A 20 mm gap in the front of a rack power strip needs a blank, 20,000 a year. It lies between a plain plate on the cord side, at x = 0, and the first outlet module, at x = 20. Live crimps sit behind it, so neither seam may open onto the inside.

Depths run from the front face. The channel's lips are 46.5 apart and 1.5 thick, with grooves behind them to 4.1 deep and walls 59 apart.

The plain plate sends a lip 5 mm past x = 0, at 1.8 to 3.8 deep. The module leaves the same space free behind its own edge. There it has two pins at x = 22.2, 18 either side of centre, tapering from 2.0 to 1.5 mm over that depth. The blank is linked to the module first, then both slide in together. Use a V-0 plastic and a two-part mould.

The blank only has to close the gap and travel with the module, so a small PC-ABS V0 moulding is enough.

Its face is 19.8 × 45.5 and 1.8 thick, which leaves 0.2 for the seams and 0.5 at each channel lip. Two rails, 55 over both and 2 thick, hold it in the grooves with 0.3 play either way.

The rails are shifted 5 mm toward the module. On the cord side that clears the space for the plain plate's lip. On the other side they join into a lip of the blank's own, which reaches behind the module's edge and covers the seam.

Two 2.3 mm holes in this lip take the module's pins. With 0.15 clear round a pin's root they drop on easily, yet the blank cannot drift away while the row slides in. The lip's edge has a 0.7 chamfer.

The part in CadQuery (millimetres):

```python
"""Short blank. The origin lies on the front face in the middle of the gap, at the brief's x = 10; depths run toward -z."""

import cadquery as cq

MOUTH = 46.5  # between the lips
SHORT_BLANK_L = 20
SEAM = 0.3
PLAY = 0.2
SIDE_PLAY = 0.5
PLATE_T, RAIL_W, RAIL_T, RAMP = 1.8, 55, 2, 0.7
LAP = 5  # each moulding reaches under the next, further than all seams together can open
LINK_HOLE = 2.3
LINK_AT = 2.2
LINK_PITCH = 36
SKIN = 1.5
DRAFT = 0.6
PLATE_W, RAIL_Z = MOUTH - 2 * SIDE_PLAY, -PLATE_T - RAIL_T


def tray(room):
    """A face plate, flush with the lips. Its rails run in the housing's grooves, and lead with a lip that laps under the next plate."""
    length = room - PLAY
    plate = (
        cq.Workplane("XY", origin=(0, 0, -PLATE_T))
        .rect(length, PLATE_W)
        .extrude(PLATE_T, taper=DRAFT)
        .faces(">Z")
        .edges()
        .chamfer(SEAM)
    )
    opening = (
        cq.Workplane("XY", origin=(0, 0, RAIL_Z))
        .rect(length - 2 * SKIN, PLATE_W - 2 * SKIN)
        .extrude(RAIL_T)
        .edges("|Z")
        .fillet(1)
    )
    rails = (
        cq.Workplane("XY", origin=(LAP, 0, RAIL_Z))
        .rect(length, RAIL_W)
        .extrude(RAIL_T)
        .faces(">X")
        .edges(">Z")
        .chamfer(RAMP)
        .cut(opening)
    )
    return plate.union(rails)


def links(x):
    """The two pins, or their holes, behind the seam at x."""
    return [(x + LINK_AT, side * LINK_PITCH / 2) for side in (1, -1)]


result = (
    tray(SHORT_BLANK_L)
    .copyWorkplane(cq.Workplane("XY", origin=(0, 0, RAIL_Z)))
    .pushPoints(links(SHORT_BLANK_L / 2))
    .circle(LINK_HOLE / 2)
    .cutBlind(RAIL_T)
)
```
